Carries a telescope's main mirror with its baffle, and the film camera: 12 kg, or 17 kg with the plate itself. Angles and circles are about the sight line. Seen from behind, x runs to the right, y up, and angles anticlockwise from x.

- Three M8 rods on a 340 mm circle, at 90, 210 and 330°, hold it by nuts and set focus and tilt.
- 4 mm in front is the barrel's rim. Three spring blades 1 mm thick lie on it, on a 342 mm circle. The plate takes their ends at 36, 156 and 276° (M5 and a 4 mm dowel). Their other ends, at 60, 180 and 300°, are screwed to the rim from behind.
- Six 16 mm spacers on a 344 mm circle, at 76, 136, 196, 226, 256 and 316°, pass without touching.
- Mirror: three pads with 12 mm spigots on a 210 mm circle. Baffle: four M4 on 104 mm. Light path: 92 mm.
- Camera behind: M5 at x = ±124; 8 mm studs at x = ±118, y = −32.
- Depth free: 23 mm, from the plate's front face (without its bosses) to the yoke that the spacers carry.
- 1 µm of mirror travel moves the focus 2.7 µm, at f/4.2.

Stiffness sets the thickness. Treated as a disc held at the rods' circle, 20 mm of aluminium sags about 5 µm under 17 kg. At 10 mm it would be 2.5 kg lighter but an eighth as stiff, and sag nearly seven times as much, moving the focus by 0.09 mm and adding some 22 µm of blur. Twenty fits the 23 mm of depth.

The disc is 362 mm across, to take in rods and blades. It is routed from plate on both sides and black anodised against stray light.

Six notches 19 mm wide open to the edge and leave 1.5 mm round each spacer, so the spacers' load doesn't reach the plate.

Three bosses stand 3 mm off the front. With the 1 mm blade they fill the 4 mm gap, so the blades stay flat. Slots 11 mm wide over the blades' other ends let a key and screw in from behind.

Rod holes are 9 mm, which leaves room to tilt the plate on its nuts. Seats for pads, studs and dowels are reamed.

CAD program (CadQuery, mm):

```python
"""Mirror plate."""

import math
import cadquery as cq

PITCHES = {3: 0.5, 4: 0.7, 5: 0.8, 6: 1.0, 8: 1.25, 10: 1.5, 12: 1.75, 20: 2.5}
CLEARANCE = {3: 3.4, 4: 4.5, 5: 5.5, 6: 6.6, 8: 9, 10: 11}
HEADS = {3: (5.5, 2.5), 4: (7, 3), 5: (8.5, 4), 6: (10, 5), 8: (13, 6), 10: (16, 8)}     # ISO 4762: head, key
LEAD_IN = 0.5
DOWEL = (4, 12)
DOWEL_PRESS = 0.02
DOWEL_TIGHT = DOWEL[0] - DOWEL_PRESS
HUB_PCD = 342
REAR_FLANGE, CELL_GAP, MIRROR_PLATE_T = (362, 12), 4, 20
ROD = (8, 525)
ROD_PCD = 340
FLEXURE, FLEXURE_ANGLES, FLEXURE_ARC = (12, 1), (60, 180, 300), 24      # three blades centre the mirror cell, and leave it to the rods endwise
FLEXURE_DOWEL = 9
YOKE_GAP = 3
YOKE_PCD = 344
YOKE_ANGLES = (76, 136, 196, 226, 256, 316)
YOKE_SPACER = 16
PRIMARY_PAD_PCD = 210
PAD_SPIGOT = 12
BAFFLE_PCD = 104
CAMERA_EAR_X = 124
GATE = 92
STUD_SPIGOT = (8, 12)
CAMERA_STUDS = [(118, -32), (-118, -32)]            # both to one side: the camera goes on one way only


def polar(radius, angle):
    return radius * math.cos(math.radians(angle)), radius * math.sin(math.radians(angle))


def circle(pcd, count, start=0):
    """Points of a bolt circle."""
    return [polar(pcd / 2, start + 360 * k / count) for k in range(count)]


def top(part, points, z=0):
    """Places on a face that looks up."""
    return part.copyWorkplane(cq.Workplane("XY", origin=(0, 0, z))).pushPoints(points)


def under(part, points, z=0):
    """Places on a face that looks down."""
    plane = cq.Plane(origin=(0, 0, z), xDir=(1, 0, 0), normal=(0, 0, -1))
    return part.copyWorkplane(cq.Workplane(plane)).pushPoints([(x, -y) for x, y in points])


def core_hole(size, pitch):
    return round(size - pitch + 0.01, 1)


def tap(places, size, depth):
    """Blind threads: the core hole runs three pitches deeper."""
    pitch = PITCHES[size]
    return places.cboreHole(core_hole(size, pitch), size, depth, depth + 3 * pitch)


def seat(places, d, depth=None):
    """A fitting bore with its lead-in."""
    return places.cskHole(d, d + 2 * LEAD_IN, 90, depth)


def slots(points, angles, length, width, height):
    """Upright slots, each turned to its own angle."""
    sketch = cq.Workplane("XY")
    for point, angle in zip(points, angles):
        sketch = sketch.pushPoints([point]).slot2D(length, width, angle)
    return sketch.extrude(height)


def on_flexures(y):
    """A point on each flexure; y runs from head to foot."""
    x = polar(HUB_PCD / 2, FLEXURE_ARC / 2)[0]
    return [polar(math.hypot(x, y), a - FLEXURE_ARC / 2 + math.degrees(math.atan2(y, x))) for a in FLEXURE_ANGLES]


RODS = circle(ROD_PCD, 3, 90)
FLEXURE_HEADS = [polar(HUB_PCD / 2, a - FLEXURE_ARC) for a in FLEXURE_ANGLES]
FLEXURE_SPAN = HUB_PCD * math.sin(math.radians(FLEXURE_ARC / 2))
FLEXURE_WAYS = [a - FLEXURE_ARC / 2 + 90 for a in FLEXURE_ANGLES]
HEAD_DOWELS = on_flexures(-(FLEXURE_SPAN / 2 + FLEXURE_DOWEL))
FOOT_SEATS, HEAD_SEATS = (on_flexures(way * (FLEXURE_SPAN + FLEXURE_DOWEL) / 2) for way in (1, -1))
BAFFLE_BOLTS, PRIMARY_PADS = circle(BAFFLE_PCD, 4, 45), circle(PRIMARY_PAD_PCD, 3, 90)
CAMERA_EARS = [(-CAMERA_EAR_X, 0), (CAMERA_EAR_X, 0)]
FLEXURE_BOSS = CELL_GAP - FLEXURE[1]


def make_mirror_plate():
    """Carries only mirror, baffle and camera; z runs backward. The nuts on the three rods tilt it to collimate, and shift it to focus."""
    t = MIRROR_PLATE_T
    rim = REAR_FLANGE[0] / 2
    part = cq.Workplane("XY").circle(rim).circle(GATE / 2).extrude(t)

    # the yoke's spacers pass without touching
    notch = YOKE_SPACER + YOKE_GAP
    for angle in YOKE_ANGLES:
        part = part.cut(slots([polar(rim, angle)], [angle], REAR_FLANGE[0] - YOKE_PCD + notch, notch, t))
    # the notches' corners at the rim, without the rim's seam on +x
    part = (
        part.edges("|Z")
        .filter(lambda e: math.hypot(e.Center().x, e.Center().y) > rim - 1 and e.Center().x < rim - 1)
        .fillet(2)
    )

    width = FLEXURE[0]
    part = part.union(slots(HEAD_SEATS, FLEXURE_WAYS, FLEXURE_DOWEL + width, width, -FLEXURE_BOSS))
    width = HEADS[5][0] + 2.5
    part = part.cut(slots(FOOT_SEATS, FLEXURE_WAYS, FLEXURE_DOWEL + width, width, t))

    part = top(part, RODS, t).hole(CLEARANCE[ROD[0]])
    part = tap(under(part, FLEXURE_HEADS, -FLEXURE_BOSS), 5, 13)
    part = top(part, HEAD_DOWELS, t).hole(DOWEL_TIGHT)
    part = top(part, BAFFLE_BOLTS, t).hole(CLEARANCE[4])
    part = seat(under(part, PRIMARY_PADS), PAD_SPIGOT, 10)
    part = tap(top(part, CAMERA_EARS, t), 5, 13)
    part = seat(top(part, CAMERA_STUDS, t), STUD_SPIGOT[0])
    return part


result = make_mirror_plate()
```
